To make and break 63 A, a breaker's crossbar swings this lever on a 2 mm pin, in a fork 2.75 mm wide at its narrowest. From the pin's axis, a tip 4 mm long, 2.5 mm wide and 1 mm thick is centred 28.3 mm behind with its contact face 1.8 mm above; a spring of 4.8 mm diameter pushes up with 38 N at 6.8 mm behind, level with the pin; and a copper braid, 3.5 mm across, joins the left side 20.8 mm behind. In a short circuit a hammer 11.4 mm behind the pin comes down 3.3 mm from a height of 6.6 mm and must meet the arm only after its first 1.7 mm, while the crossbar offers a stop face 2.7 mm behind the pin, from 3.2 to 9.4 mm below it, to limit the spring's follow-through to about 2.5 mm at the tip; 300,000 are made a year.

The main forces lie in one plane, so the arm is a flat copper blank standing on edge, pierced and stamped with no bends. At 2.5 mm thick it turns freely in the fork and matches the tip's width.

The spring's force reaches the tip as 38 × 6.8 / 28.3 = 9 N. Above the spring the arm is about 3.9 mm deep, and bending there is 9 × 21.5 / (2.5 × 3.9² / 6) = 31 N/mm², low for copper.

Current flows only between tip and braid, where the blade is over 5 mm deep and gives about 13 mm².

The back rises to 4.25 mm above the pin under the hammer. That leaves 2.35 mm of free stroke, more than the 1.7 mm asked.

A tail 3 mm wide hangs in front of the crossbar's stop face with 0.6 mm to spare when closed. It halts the arm after about 5 degrees, so the spring stays loaded with the contacts open. The 2.1 mm eye has some 2 mm of copper round it.

The model, in CadQuery:

```python
"""Contact arm. z points forward and y up from the crossbar's axis, which lies 6.8 behind and 3.2 below the pin's."""

import cadquery as cq

ARM_T = 2.5
PIN_D = 2
PIN_EYE = PIN_D + 0.1
ARM_PIN = (6.8, 3.2)

ARM = [(7.7, -4.6, 1.2), (10, 1, 3), (10, 6.4, 3.2), (2, 6.4, 3), (0, 7.1, 3), (-5.3, 7.5, 2), (-13, 3, 3), (-16.5, 2.5, 1), (-18.5, 4, 1), (-24.5, 4, 1),
       (-24.5, -1, 2), (-14, -3.5, 3), (-4, 3.2, 2), (2.8, 3.2, 0.5), (4.7, 0.7, 1), (4.7, -4.6, 0.8)]

plate = (
    cq.Workplane("ZY")
    .workplane(offset=-ARM_T / 2)
    .polyline([(a, b) for a, b, radius in ARM])
    .close()
    .moveTo(*ARM_PIN)
    .circle(PIN_EYE / 2)
    .extrude(ARM_T)
)
for a, b, radius in ARM:
    plate = plate.edges(cq.selectors.NearestToPointSelector((0, b, a))).fillet(radius)

result = plate
```
